Tops a robot's mast; carries neck drive and covers. Datum: top face; x across, y rearward, z up.
- Uprights, outer faces x ±120: M5 screws from outside at (y −129.0, z −92.0), (−107.0, −47.7).
- Bearing housing on top: M4 from below at (±29, −13), (±29, 21); its 30 mm shaft, hollow for cables, at (0, 4).
- Servo on top: M2.5 at (±11, 32), (±11, 72), adjustable ±0.6 along y.
- 3.5 mm tapping screws: ribs above (±88, −16), (±88, 64); wedges below (±70, −30), (±70, −8).
- Grommet for a 16 mm hole: (20, −42).
- Payment antenna 60 × 36 above (0, −98): no steel within 20 mm.
- Cover beneath: z −31 at y −84, −21 at y −12, −8 at y 80.
- Load: 124 N down at the neck.

The neck stands over 110 mm behind the nearest screws, so this is a cantilever. A flat plate would sag. Sheet steel 2.66 mm thick, laser-cut with both sides bent down, gives it depth, and the same flanges reach forward and down over the uprights' outer faces.

- The flanges taper as the cover beneath rises, and end at y −12. Behind that the plate is flat, where the bending moment is small.
- At y −67 they are about 26 mm deep: 124 N × 71 mm / (2 × 300 mm³) = 15 MPa, without counting the top.
- They are weakest near y −89, where they turn down to the uprights and are about 20 mm across: 124 N × 93 mm / (2 × 183 mm³) = 32 MPa. The top can't help there, but mild steel yields only at about 235 MPa.
- The front is notched 120 mm wide back to y −58, which keeps steel about 22 mm or more from the antenna.
- Servo holes are slots 1.2 mm longer than wide, so the gears' mesh can be set.
- A 30 mm opening under the shaft passes the cables.

Zinc plating protects it.

The part in FreeCAD (millimetres):

```python
"""Shoulder plate. Here z is measured from the floor: the top face, the brief's datum, lies at z = 885.66. x and y are the brief's."""

import math

import FreeCAD as App
import Part
from FreeCAD import Vector

WALL = 3
SHEET, BEND_R = 2.66, 2.66  # 12 gauge
CLEAR = {2: 2.4, 2.5: 2.9, 3: 3.4, 4: 4.5, 5: 5.5, 6: 6.6}
TAPPER_CLEAR = 4
LEAN = 5
FRONT_AT_FLOOR = -236
SPINE = 78
UPRIGHT = (12.7, 38.1)
MAST_HALF = 120
BAR = (239, 9.525, 25.4)
UPRIGHT_BACK = SPINE - WALL - BAR[1]
UPRIGHT_FRONT = UPRIGHT_BACK - UPRIGHT[1]
FRONT_ROW, BACK_ROW = UPRIGHT_FRONT + 10, UPRIGHT_BACK - 10
SHOULDER_BOLTS = [(FRONT_ROW, 800), (BACK_ROW, 846)]
SHOULDER_PLATE_Z, SHOULDER_PLATE_Y, SHOULDER_FLANGE_Y, SHOULDER_WAY = 883, (-95, 80), -12, (20, -42)
SHOULDER_NOTCH = (60, -58)  # half width and back; it keeps steel away from the payment reader
PLATFORM = SHOULDER_PLATE_Z + SHEET
RIB_X = 88
RIB_SCREWS_Y = (-16, 64)
WEDGE_X = 70
WEDGE_SCREWS_Y = (-30, -8)
NECK_Y = 4
SERVO_BACK_HOLES = [(x, y) for x in (-11, 11) for y in (-8, 32)]
MODULE = 1
PINION_TEETH = 24
GEAR_TEETH = 48
GEAR_CENTRES = MODULE * (PINION_TEETH + GEAR_TEETH) / 2
YAW_BEARING = (30, 34, 42, 7)
HOUSING_SCREWS = (58, 34)
GROMMET = (12, 16, 20, 1.5)
SIDES = (1, -1)
X = Vector(1, 0, 0)
Y = Vector(0, 1, 0)
Z = Vector(0, 0, 1)
MAST = App.Placement(Vector(0, FRONT_AT_FLOOR, 0), App.Rotation(X, -LEAN))


def mast_side(depth, height):
    p = MAST.multVec(Vector(0, depth, height))
    return p.y, p.z


def grid(w, h):
    return [(x * w / 2, y * h / 2) for x in SIDES for y in SIDES]


def both_sides(half):
    return half + [(-x, *rest) for x, *rest in half[::-1]]


def outline(corners, u=X, v=Y):
    """A face through corners (u, v) or (u, v, radius)."""
    points = [u * c[0] + v * c[1] for c in corners]
    count = len(points)
    starts, ends, arcs = [], [], []
    for i, p in enumerate(points):
        if len(corners[i]) == 2:
            starts.append(p)
            ends.append(p)
            arcs.append(None)
            continue
        radius = corners[i][2]
        before = (points[i - 1] - p).normalize()
        after = (points[(i + 1) % count] - p).normalize()
        half = before.getAngle(after) / 2
        reach = radius / math.tan(half)
        middle = p + (before + after).normalize() * (radius / math.sin(half) - radius)
        starts.append(p + before * reach)
        ends.append(p + after * reach)
        arcs.append(Part.Arc(starts[i], middle, ends[i]).toShape())
    edges = []
    for i in range(count):
        if arcs[i]:
            edges.append(arcs[i])
        edges.append(Part.LineSegment(ends[i], starts[(i + 1) % count]).toShape())
    return Part.Face(Part.Wire(edges))


def slot(x, y, length, width):
    """A slot along y; length is between the centres of its ends."""
    r, h = width / 2, length / 2
    return Part.Face(Part.Wire([
        Part.LineSegment(Vector(x + r, y - h, 0), Vector(x + r, y + h, 0)).toShape(),
        Part.Arc(Vector(x + r, y + h, 0), Vector(x, y + h + r, 0), Vector(x - r, y + h, 0)).toShape(),
        Part.LineSegment(Vector(x - r, y + h, 0), Vector(x - r, y - h, 0)).toShape(),
        Part.Arc(Vector(x - r, y - h, 0), Vector(x, y - h - r, 0), Vector(x + r, y - h, 0)).toShape(),
    ]))


def shifted(points, x=0, y=0):
    return [(u + x, v + y) for u, v in points]


HOUSING_BOLTS = shifted(grid(*HOUSING_SCREWS), 0, NECK_Y)
YAW_SERVO_BOLTS = shifted(SERVO_BACK_HOLES, 0, NECK_Y + GEAR_CENTRES)
RIB_BOLTS = [(s * RIB_X, y) for s in SIDES for y in RIB_SCREWS_Y]
WEDGE_BOLTS = [(s * WEDGE_X, y) for s in SIDES for y in WEDGE_SCREWS_Y]

x, (front, back) = MAST_HALF + SHEET, SHOULDER_PLATE_Y
bend, neck = SHOULDER_PLATE_Z - BEND_R - 2, MAST_HALF - BEND_R - 1.5

# the bent sheet, trimmed to its side view
section = outline(both_sides([(MAST_HALF, SHOULDER_PLATE_Z, BEND_R), (MAST_HALF, 770), (x, 770), (x, PLATFORM, BEND_R + SHEET)]), X, Z)
section.translate(Vector(0, -200, 0))
side = outline([(front, PLATFORM), (back, PLATFORM), (back, bend), (SHOULDER_FLANGE_Y, bend), (SHOULDER_FLANGE_Y, 868, 3), (-84, 857, 25),
                (*mast_side(UPRIGHT_BACK, 788), 5), (*mast_side(UPRIGHT_FRONT + 1, 788), 5),
                (*mast_side(UPRIGHT_FRONT + 1, 858), 5), (front, 866, 5)], Y, Z)
side.translate(Vector(-300, 0, 0))
plate = section.extrude(Vector(0, 400, 0)).common(side.extrude(Vector(600, 0, 0)))

cuts = []
for s in SIDES:
    cuts.append(Part.makeBox(130 - neck, back + 1 - SHOULDER_FLANGE_Y, 12,
                             Vector(min(s * neck, s * 130), SHOULDER_FLANGE_Y, bend - 1)))

below, through = Vector(0, 0, SHOULDER_PLATE_Z - 1), Vector(0, 0, SHEET + 2)
notch = outline(both_sides([(SHOULDER_NOTCH[0], front - 1), (*SHOULDER_NOTCH, 6)]))
cuts.append(notch.translated(below).extrude(through))

for at in SHOULDER_BOLTS:
    cuts.append(Part.makeCylinder(CLEAR[5] / 2, 2 * (x + 1), Vector(-x - 1, *mast_side(*at)), X))
for d, places in ((CLEAR[4], HOUSING_BOLTS), (TAPPER_CLEAR, RIB_BOLTS + WEDGE_BOLTS), (YAW_BEARING[0], [(0, NECK_Y)]), (GROMMET[1], [SHOULDER_WAY])):
    for at in places:
        cuts.append(Part.makeCylinder(d / 2, through.z, Vector(*at, below.z)))
for at in YAW_SERVO_BOLTS:  # the gears' mesh is set in these
    cuts.append(slot(*at, 1.2, CLEAR[2.5]).translated(below).extrude(through))

result = plate.cut(cuts).removeSplitter()
Part.show(result)
```
